At the end of a robot arm, 3,000 times a year, one piece must join the last joint to a force sensor and house a small circuit board, safe from splashes. Measured back from the tool face, a 63 mm tool plate fills the first 12 mm and may touch nothing but the sensor and a 3 mm foam ring on its back, to be pressed to 2 mm; the sensor, 54 mm across, follows up to 22 mm with four M4 threads on a 24 mm circle and leads leaving 22 mm off the axis, and the joint's 64.9 mm spigot enters from 55.1 mm, 8.5 mm deep, with eight radial M3 threads; over the screws go a 1 mm thick slit ring of 72.6 mm bore and a rubber ring, which closes the seam to the joint. The board is 56 mm across on three M3 pillars at 22 mm radius, an M8 socket looks sideways at 33 mm, an M3 earthing screw sits in the skin at 43.3 mm, and a sudden stop tilts the piece with up to 45 N m.

Every force must pass through the sensor, so the flange holds it by its back and stays clear of the tool plate. It is turned from 6061-T6 bar, 75 mm across, as two cups back to back.

The floor between them is 4.5 mm thick. Below it, a 1.5 mm deep recess centres the sensor, and four countersunk M4 screws hold it. At 45 N m of tilt about the sensor's edge the worst screw carries about 550 N. Above, a 60 mm room takes the board, and an 8 mm hole lets the sensor's leads through.

The front skirt has a 64 mm bore, which leaves 0.5 mm around the plate. A step at 14 mm presses the foam to 2 mm. The outside gets a milled flat for the socket, as its rim cannot seal on a round skin, and an M3 earthing thread. Its screw's head cannot seal on the round skin either, so the thread ends blind. For a 5 mm screw it is 6 mm deep, and the drill's point goes 0.75 mm further. A 62 mm room would leave a wall of only 6.5 mm, which the point would pierce by 0.25 mm; the 60 mm room leaves 7.5 mm, so 0.75 mm stays closed.

The part in CadQuery (millimetres):

```python
"""Tool flange. z = 0 is the tool face; the connector's flat lies toward +x. The force sensor sits under its floor, the tool board over it."""

import math
import cadquery as cq

TOOL_OFFSET = 99.6  # from axis 5 to the tool face
EDGE = 0.5  # lead-in chamfers, and cut edges that a hand meets
CLEARANCE = {2: 2.4, 3: 3.4, 4: 4.5, 5: 5.5, 6: 6.6, 8: 9}
SEAM = 0.5  # between two links that turn
NECK_STEP = 1.2  # a neck lies this far under its link's skin
SINK = 0.25  # ring screws lie this far under the neck
GASKET_GAP = 2


class SMALL_NECK:
    d, length, bore = 75, 8.5, 65
    screw, count = 3, 8


class SMALL:
    port_z = 44


PILOT = 1.5  # depth of the recess that centres the sensor


class FLANGE:
    spigot, spigot_h = 63, 6.5
    plate, gap, floor, room = 12, 0.5, 26.5, 60
    flat_x, flat_z, flat_h = 35.5, 33, 14
    earth_z, post_r = 43.3, 22


class TOOL_BOARD:
    lead_angle = 240


class SENSOR:
    """six-axis force sensor between flange and tool plate"""
    d, t, hub_pcd = 54, 10, 24
    lead_r, lead_hole = 22, 8


FLANGE_HEIGHT = TOOL_OFFSET - SMALL.port_z - SEAM
FLANGE_POSTS = (60, 180, 300)


def polar(r, angle):
    return (r * math.cos(math.radians(angle)), r * math.sin(math.radians(angle)))


def bolt_circle(pcd, count):
    """Even places on a circle, half a step off the x axis."""
    return [polar(pcd / 2, (k + 0.5) * 360 / count) for k in range(count)]


def countersink(screw):
    return 2.24 * screw + 2 * SINK


def ring_screws(neck, mouth_z):
    """The countersunk radial holes round a neck. mouth_z is the height of the neck's end face."""
    hole, head = CLEARANCE[neck.screw], countersink(neck.screw)
    profile = [(1.5, 0), (1.5, head / 2 + 1), (1, head / 2 + 1), ((hole - head) / 2, hole / 2),
               (-neck.length, hole / 2), (-neck.length, 0)]
    cuts = []
    for x, y in bolt_circle(neck.d - 2 * NECK_STEP, neck.count):
        seat = cq.Plane(origin=(x, y, mouth_z - neck.length / 2), xDir=(x, y, 0), normal=(0, 0, 1))
        cuts.append(cq.Workplane(seat).polyline(profile).close().revolve(360, (0, 0, 0), (1, 0, 0)))
    return cuts


f, neck, seat = FLANGE, SMALL_NECK, FLANGE.plate + SENSOR.t
skirt, step, room = f.spigot + 2 * f.gap, f.plate + GASKET_GAP, SENSOR.d + 2
neck_z, neck_d = FLANGE_HEIGHT - neck.length, neck.d - 2 * NECK_STEP

# Half section, from the sensor's seat round the outside to the floor
part = (
    cq.Workplane("XZ")
    .polyline([
        (0, seat),
        (SENSOR.d / 2, seat),
        (SENSOR.d / 2, seat - PILOT + EDGE),
        (SENSOR.d / 2 + EDGE, seat - PILOT),
        (room / 2, seat - PILOT),
        (room / 2, step),
        (skirt / 2, step),
        (skirt / 2, f.spigot_h + 0.3),
        (skirt / 2 + 0.3, f.spigot_h),
        (neck.d / 2 - 2, f.spigot_h),
        (neck.d / 2, f.spigot_h + 2),
        (neck.d / 2, neck_z),
        (neck_d / 2, neck_z),
        (neck_d / 2, FLANGE_HEIGHT),
        (neck.bore / 2 + EDGE, FLANGE_HEIGHT),
        (neck.bore / 2, FLANGE_HEIGHT - EDGE),
        (neck.bore / 2, neck_z),
        (f.room / 2, neck_z),
        (f.room / 2, f.floor),
        (0, f.floor),
    ])
    .close()
    .revolve(360, (0, 0, 0), (0, 1, 0))
)

for screw in ring_screws(neck, FLANGE_HEIGHT):
    part = part.cut(screw)

# Sensor screws, sensor lead and board posts in the floor
floor = cq.Workplane("XY", origin=(0, 0, f.floor))
part = (
    part.copyWorkplane(floor)
    .pushPoints(bolt_circle(SENSOR.hub_pcd, 4))
    .cskHole(CLEARANCE[4], countersink(4), 90)
)
part = (
    part.copyWorkplane(floor)
    .pushPoints([polar(SENSOR.lead_r, TOOL_BOARD.lead_angle)])
    .circle(SENSOR.lead_hole / 2)
    .cutBlind(seat - f.floor)
)
part = (
    part.copyWorkplane(floor)
    .pushPoints([polar(f.post_r, a) for a in FLANGE_POSTS])
    .circle(1.5)
    .cutBlind(seat - f.floor)
)

# Connector's flat and hole
socket_seat = cq.Workplane("YZ", origin=(f.flat_x, 0, f.flat_z))
part = part.cut(socket_seat.rect(neck.d, f.flat_h).extrude(5))
part = part.cut(socket_seat.circle(4).extrude(-7))

# blind, for a 5 mm screw, whose head cannot seal on the round skin
flange_earth = cq.Workplane("YZ", origin=(neck.d / 2, 0, f.earth_z))
part = part.cut(flange_earth.circle(1.5).extrude(-6))

result = part
```
